Design the clockwise propeller (seen from above) for a toy quadcopter of about 126 g. Two corners use it, and each has a 2 mm dot on its underside; the other two use its mirror image on identical stems, so people must be able to tell them apart. Heights are from the stem's foot.
- Stem: 3.6 mm at the foot, tapering 0.6° a side, 13.3 mm high. A flat 1.3 mm from the axis runs down its last 4 mm.
- Screw from above: 1.4 x 5 mm, head 2.7 mm across; the stem's pilot hole is 4.2 mm deep.
- The stem has a small moulding mark at its foot.
- Nearest rotor axis: 123 mm away, with a propeller of the same size.
- Below: a motor housing 8.7 mm high, from 3.9 to 14.6 mm off the axis, and a roof up to 12 mm high beyond 45 mm.
- Lift: 32 g at about 7,000 rpm, half as much again at full power.
- It will hit walls and fingers.
- 200,000 a year.

Lift costs least power with the largest disc, so the two blades reach 58 mm and clear the next propeller by 7 mm. The chord is greatest, about 21 mm (19 mm seen from above), near 19 mm radius and narrows toward the tip. From edge to edge, the blade's slope falls from 0.43 there to 0.28 near the tip, where the air meets it faster.

It is moulded in polypropylene, which is light and bends when it hits something. Spinning hardly loads it: at a tip speed of 42 m/s the stress is under 1 MPa. The blades thin from 1.4 mm near the hub to 0.75 mm outside. Square edges would strike a finger with a sharp corner, so the leading edge and the tip are rounded across their whole thickness, to a radius of about 0.4 mm, and meet the blade's faces at blunt angles of over 120°. The straight trailing edge is rounded too, though the blade's slope tightens its radius to about 0.2 mm in places. Two stretches stay square: the slanting start of the leading edge, within 7 mm of the axis, which moves at no more than an eighth of the tip's speed, and the curved trailing edge within 24 mm, which faces backward as the blade turns.

The hub fits the stem with 0.05 mm of clearance all round and takes the drive on the flat. The screw bears on a 1.5 mm floor inside the hub. The hub's mouth is widened to 4.7 mm to clear the mark on the stem. A raised dot under each blade marks this hand, since both hands fit every stem.

The part in build123d (millimetres):

```python
"""Propeller B. Turns clockwise; its flat stays on +y. The adapter is the stem, and its foot is at z = 40.2."""

import math
from build123d import *

RIB_DRAFT = 0.6
PROP_SCREW_D = 1.4
BASE_TOP = 40
END_PLAY = 0.2
ADAPTER_D, ADAPTER_TOP, FLAT_L, FLAT_AT = 3.6, 53.5, 4, 1.3
HUB_MOUTH = (4.7, 0.9)  # diameter and depth; it clears the vestige of the adapter's gate
PROP_R, HUB_D, HUB_Z, HUB_TOP, PROP_SEAT = 58, 5.8, 40.5, 58.2, 55
LEAD = 5.4  # the leading edge, ahead of the hub's middle
BLADE = [(0, 58, 0.05, 0.012, 2), (5, 57.7, 0.35, 0.02, 1.4), (18, 57.5, 0.35, 0.01, 0.8), (36, 57.4, 0.32, 0.011, 0.75), (60, 57.3, 0.28, 0.012, 0.75)]  # radius, height, slope, camber, thickness
BLADE_CORNER = (18.5, -14)  # of the trailing edge
EDGE_R, EDGE_IN = 0.45, 0.05  # the blades' edges are round, for fingers; the rounding takes so much off the outline
PIP_D, PIP_H, PIP_R = 2, 0.25, 10  # a dot under each clockwise blade, and under the corners that take them
UNDER_TOP = (Align.CENTER, Align.CENTER, Align.MAX)


def level(z):
    return Plane.XY.offset(z)


def evenly(rows, count):
    """Rows at even steps, on curves that pass through the given ones without overshoot."""
    steps = [math.hypot(b[0] - a[0], max(abs(v - u) for u, v in zip(a[1:], b[1:]))) for a, b in zip(rows, rows[1:])]
    rates = [[(v - u) / h for u, v in zip(a, b)] for a, b, h in zip(rows, rows[1:], steps)]
    slopes = [rates[0], *([2 * p * q / (p + q) if p * q > 0 else 0 for p, q in zip(a, b)] for a, b in zip(rates, rates[1:])), rates[-1]]
    out = []
    for i in range(count):
        s, k = i * sum(steps) / (count - 1), 0
        while k < len(steps) - 1 and s > steps[k]:
            s, k = s - steps[k], k + 1
        t, h = s / steps[k], steps[k]
        out.append([(1 + 2 * t) * (1 - t) ** 2 * a + t * (1 - t) ** 2 * h * p + t * t * (3 - 2 * t) * b + t * t * (t - 1) * h * q for a, b, p, q in zip(rows[k], rows[k + 1], slopes[k], slopes[k + 1])])
    return out


def curve(points):
    """A line through two points, a spline through more."""
    if len(points) == 2:
        return Edge.make_line(*points)
    return Edge.make_spline(points, parameters=list(range(len(points))))


def pillar(at, d, z0, z1):
    """A boss or cored hole that has this diameter at z1 and widens toward z0."""
    wider = abs(z1 - z0) * math.tan(math.radians(RIB_DRAFT))
    return Solid.make_cone(d / 2 + wider, d / 2, abs(z1 - z0), Plane((*at, z0), z_dir=(0, 0, z1 - z0)))


def hole(at, d, z0, z1):
    return Solid.make_cylinder(d / 2, abs(z1 - z0), Plane((*at, z0), z_dir=(0, 0, z1 - z0)))


def adapter_body(play):
    """The adapter's outside, with the flat that drives the propeller."""
    with BuildPart() as stem:
        with BuildSketch(level(BASE_TOP + END_PLAY)):
            Circle(ADAPTER_D / 2 + play)
        extrude(amount=ADAPTER_TOP - BASE_TOP - END_PLAY, taper=RIB_DRAFT)
        with Locations((0, FLAT_AT + play + 1, ADAPTER_TOP)):
            Box(ADAPTER_D, 2, FLAT_L - 4 * play, align=UNDER_TOP, mode=Mode.SUBTRACT)
    return stem.part


def blade_sheet(top, bottom=None, wide=17):
    """The blade's twisted, cambered sheet between two shares of its thickness; without the second, down past the hub's foot."""
    wires = []
    for r, z, slope, camber, thick in evenly(BLADE, 31):
        line = [Vector(r, v, z + slope * v - camber * v * v) for v in (-wide, 0, wide)]
        upper = [point - (0, 0, top * thick) for point in line]
        lower = [point - (0, 0, bottom * thick) for point in line] if bottom else [Vector(r, v, HUB_Z - 10) for v in (-wide, wide)]
        wires.append(Wire([curve(upper), curve([upper[-1], lower[-1]]), curve(lower[::-1]), curve([lower[0], upper[0]])]))
    return Solid.make_loft(wires)


def beyond_edge(lines):
    """All that lies outside the blade's rounded edge, along these lines in plan, each with its number of sections."""
    rows, wires = evenly(BLADE, 2000), []
    for line, count in lines:
        for k in range(count):
            at, way = line @ (k / count), line % (k / count)
            out = Vector(-way.Y, way.X, 0)
            _, z, slope, camber, thick = min(rows, key=lambda row: abs(row[0] - at.X))
            nose = []
            for a in map(math.radians, (-80, -40, 0, 40, 80)):  # it runs out through both faces of the blade
                spot = at - out * (EDGE_IN + EDGE_R * (1 - math.cos(a)))
                nose.append(Vector(spot.X, spot.Y, z + slope * spot.Y - camber * spot.Y ** 2 + thick * (0.6 * math.sin(a) - 0.5)))
            over, under = nose[-1] + out * 1.5 + Vector(0, 0, 2), nose[0] + out * 1.5 - Vector(0, 0, 2)
            wires.append(Wire([curve(nose), curve([nose[-1], over]), curve([over, under]), curve([under, nose[0]])]))
    return Solid.make_loft(wires)


def make_propeller_a():
    """Turns anticlockwise, seen from above."""
    with BuildPart() as blade:
        with BuildSketch(level(HUB_Z)):
            with BuildLine():
                front = Polyline((0.6, -2.2), (0.6, 2.6), (4.5, LEAD), (PROP_R - 6, LEAD))
                tip = Spline(front @ 1, (PROP_R, 0.8), (PROP_R - 4, -4), tangents=((1, 0), (-1, -0.28)))
                back = Line(tip @ 1, BLADE_CORNER)
                Spline(back @ 1, (11, -8.2), (4.5, -4.4), front @ 0)
            make_face()
            fillet(vertices().sort_by(Axis.Y)[0], 2)
        extrude(amount=25, dir=(0, 0, 1))
        add(blade_sheet(0, 1), mode=Mode.INTERSECT)
        # the rounding starts and ends in the air, beyond the ends of the straight edges
        start, end = Vector(PROP_R - 4, -4, 0), Vector(*BLADE_CORNER, 0)
        leading, trailing = curve([Vector(3, LEAD, 0), Vector(PROP_R - 6, LEAD, 0)]), curve([start, end + (end - start) * 0.15])
        add(beyond_edge([(leading, 28), (tip, 8), (trailing, 24)]), mode=Mode.SUBTRACT)
    with BuildPart() as propeller:
        add(pillar((0, 0), HUB_D - 0.3, HUB_TOP, HUB_Z))
        fillet(propeller.edges().group_by(Axis.Z)[-1], 0.5)
        with PolarLocations(0, 2):
            add(blade.part)
        add(adapter_body(0.05), mode=Mode.SUBTRACT)
        add(hole((0, 0), HUB_MOUTH[0], HUB_Z, HUB_Z + HUB_MOUTH[1]), mode=Mode.SUBTRACT)
        add([hole((0, 0), 3.1, PROP_SEAT, HUB_TOP + 2), hole((0, 0), PROP_SCREW_D + 0.2, ADAPTER_TOP, PROP_SEAT)], mode=Mode.SUBTRACT)
    return propeller.part


pip = hole((PIP_R, 0), PIP_D, HUB_Z, HUB_TOP + 2) & blade_sheet(0.5, 1 + PIP_H)
with BuildPart() as propeller:
    add(mirror(make_propeller_a(), Plane.YZ, mode=Mode.PRIVATE))
    with PolarLocations(0, 2):
        add(pip.mirror(Plane.YZ))

result = propeller.part
```
